Two of these make one ball-shaped front wheel, 78 mm across, for a robot mower with two such wheels, which roll and swivel freely over the lawn. Measured from the wheel's middle plane, each half holds a 10 x 19 x 5 mm bearing between 13 and 18 mm, ends at 23.5 mm because the wheel's support passes at 28 mm, and on the side away from the support takes a snap-in cap, whose skirt measures 56.1 mm at the neck and 56.9 mm over a bead 1.85 mm below the end face. A wheel carries up to 82 N over stones and edges, in sun and wet grass, and 240,000 halves are needed a year.

At 240,000 a year, one tool for both halves is worth some thought. Each half has a peg on one side and a socket opposite, both 20 mm from the axis. Turned over, a second half fits the first, and the two are welded together at the middle.

The wheel is hollow, with a wall of 2.8 mm and six ribs between the rim and the bearing's collar. Two places call for care, since thick plastic can sink. Beyond a socket 10 mm deep its boss would be solid and 6 mm across, so the socket is cored 15 mm deep, to 3 mm from the floor of the cap's pocket. The ring round the cap's pocket is up to 4.5 mm thick; a slight dip there lies beside the tread, and can stay. The bearing seat is 18.92 mm for the 19 mm ring, a light press, with a lead-in at its mouth. Each seat carries 41 N over 19 × 2.9 mm, only 0.74 MPa.

The cap's pocket has a 0.4 mm lip. It is a small undercut, 0.4 / 28.5 = 1.4 %, which springs off the core without slides. A square inner shoulder would lock on the core or shear, so the shoulder is a ramp at 30° to the axis, from 21.7 to 22.4 mm off the middle plane. While the tool opens by those 0.7 mm, the ball's side comes 0.48 mm clear of the cavity there, so the lip has room to spread by its 0.4 mm. The cap's bead still catches under the ramp, with 0.14 mm of play. Twelve grooves, 1.4 mm wide and 0.6 mm deep, cross the tread and run out before the side.

ASA stands the sun unpainted and welds well. The weld is ultrasonic, though, and two flat faces would have no ridge to melt. The rim's face has one, 0.5 mm high and 1 mm wide at its foot, along the half of the circle on the peg's side only, so that it meets the flat half of the other part.

The part in build123d (millimetres):

```python
"""Caster half. Two of these are welded at the equator; each one's peg enters the other's socket."""

import math
from build123d import *

CASTER_R = 39
SMALL_BEARING = (10, 19, 5)
CASTER_SIDE, CASTER_HUB, CASTER_POCKET, BEAD = 23.5, 18, 28.5, 0.4
TREAD = (12, 1.4, 0.6, 12)  # grooves across the tread's middle: number, width, depth, and how far from the equator they run out
RIDGE = (37.3, 0.5)         # it melts in the weld: radius, height
CUT = Mode.SUBTRACT
KEEP = Mode.INTERSECT


def polar(r, angle, about=(0, 0)):
    return about[0] + r * math.cos(math.radians(angle)), about[1] + r * math.sin(math.radians(angle))


def outline(points, plane=Plane.XY):
    """A closed sketch; a third number rounds that corner."""
    with BuildSketch() as sketch:
        Polygon(*[p[:2] for p in points], align=None)
        for p in points:
            if len(p) > 2 and p[2]:
                fillet(sketch.vertices().sort_by_distance(p[:2])[0], p[2])
    face = sketch.face()
    return plane * (face if face.normal_at().Z > 0 else -face)


def profile(points):
    """Half a section (radius, height), to revolve about z."""
    return outline(points, Plane.XZ)


def cones(places, z0, z1, d0, d1=None, plane=Plane.XY):
    """Pins from z0 to z1 at each place."""
    way = 1 if z1 > z0 else -1
    seats = [Plane(plane.from_local_coords((p[0], p[1], z0)), x_dir=plane.x_dir, z_dir=plane.z_dir * way) for p in places]
    if d1 is None or d1 == d0:
        return [Solid.make_cylinder(d0 / 2, abs(z1 - z0), seat) for seat in seats]
    return [Solid.make_cone(d0 / 2, d1 / 2, abs(z1 - z0), seat) for seat in seats]


def bosses(places, tip, root, d, mode=Mode.ADD, plane=Plane.XY):
    """Round bosses, d across at the tip, with a degree of draft."""
    add(cones(places, tip, root, d, d + abs(root - tip) * 0.035, plane), mode=mode)


def pilots(places, mouth, end, d, plane=Plane.XY):
    """Cored blind holes, d across at the mouth, with half a degree of draft."""
    add(cones(places, mouth, end, d, d - abs(end - mouth) * 0.018, plane), mode=CUT)


def holes(places, z0, z1, d, plane=Plane.XY):
    add(cones(places, z0, z1, d, plane=plane), mode=CUT)


def ribs(lines, root, tip, width=2, mode=Mode.ADD):
    """Straight drafted ribs, each from a point to a point."""
    thin = width / 2 - abs(tip - root) * 0.009
    for a, b in lines:
        a, b = Vector(*a), Vector(*b)
        along = (b - a).normalized()
        across, back = Vector(-along.Y, along.X), along * abs(tip - root) * 0.018
        ends = [Wire.make_polygon([p + across * (s * h) + Vector(0, 0, z) for p, s in ((a + e, -1), (b - e, -1), (b - e, 1), (a + e, 1))])
                for z, h, e in ((root, width / 2, along * 0), (tip, thin, back))]
        add(Solid.make_loft(ends, ruled=True), mode=mode)


def level(p, z):
    return Vector(p.X, p.Y, z)


def spoke(angle, radii, *levels):
    """A radial rib between two radii; each level is a height and the half width there."""
    across, ends = Vector(*polar(1, angle + 90)), [Vector(*polar(r, angle)) for r in radii]
    add(Solid.make_loft([Wire.make_polygon([level(ends[i] + across * (s * half), z) for i, s in ((0, -1), (1, -1), (1, 1), (0, 1))]) for z, half in levels], ruled=True))


def ball_band(r, z0, z1):
    """Half the section of a ball between two heights."""
    with BuildSketch(Plane.XZ) as band:
        Circle(r)
        with Locations((0, z0)):
            Rectangle(r + 1, z1 - z0, align=(Align.MIN, Align.MIN), mode=KEEP)
    return band.sketch


floor, pegs, (_, seat, width), (count, groove, depth, reach) = CASTER_HUB - 2.6, [(20, 0), (-20, 0)], SMALL_BEARING, TREAD
with BuildPart() as grooves:
    for a in range(count):
        spoke((a + 0.5) * 360 / count, (CASTER_POCKET, CASTER_R + 1), (-1, groove / 2), (reach + 1, groove / 2 + 0.2))
    rim = math.sqrt(CASTER_R ** 2 - reach ** 2)
    revolve(profile([(0, -2), (CASTER_R - depth, -2), (CASTER_R - depth, 0), (rim + 0.1, reach), (rim + 0.1, reach + 2), (0, reach + 2)]), mode=CUT)
with BuildPart() as room:
    revolve(ball_band(CASTER_R - 2.8, 0, CASTER_HUB))
    add(cones([(0, 0)], floor, CASTER_SIDE, 2 * CASTER_POCKET + 3.2, 2 * CASTER_POCKET + 3.6), mode=CUT)
    add(cones([(0, 0)], 0, CASTER_SIDE, seat + 4, seat + 5.4), mode=CUT)
    ribs([(polar(5, a), polar(40, a)) for a in range(0, 360, 60)], CASTER_HUB, 0, 2, CUT)
    bosses(pegs, 0, CASTER_SIDE, 5.6, CUT)
with BuildPart() as half:
    revolve(ball_band(CASTER_R, 0, CASTER_SIDE))
    add(room.part, mode=CUT)
    revolve(profile([(0, CASTER_HUB), (CASTER_POCKET - 0.1, CASTER_HUB), (CASTER_POCKET, CASTER_SIDE - 1.8), (CASTER_POCKET - BEAD, CASTER_SIDE - 1.1),     # a ramp, so that the lip springs off the core
                     (CASTER_POCKET - BEAD + 0.1, CASTER_SIDE), (0, CASTER_SIDE)]), mode=CUT)
    add(cones([(0, 0)], 0, CASTER_HUB, seat - 1.7, seat - 2.3), mode=CUT)
    holes([(0, 0)], CASTER_HUB - width, CASTER_HUB, seat - 0.08)
    add(cones([(0, 0)], CASTER_HUB - 2.1, CASTER_HUB, seat - 0.08, seat + 0.3), mode=CUT)
    add(grooves.part, mode=CUT)
    pilots(pegs[:1], 0, 15, 2.8)
    pilots(pegs[1:], CASTER_HUB, 3, 2.6)
    add(cones(pegs[1:], 0, -3, 2.6, 2.4))
    # the ridge runs round the peg's side only, and meets the flat half of the other part
    middle, height = RIDGE
    revolve(Rot(0, 0, 90) * profile([(middle - height - 0.1, 0.1), (middle, -height), (middle + height + 0.1, 0.1)]), revolution_arc=180)

result = half.part
```
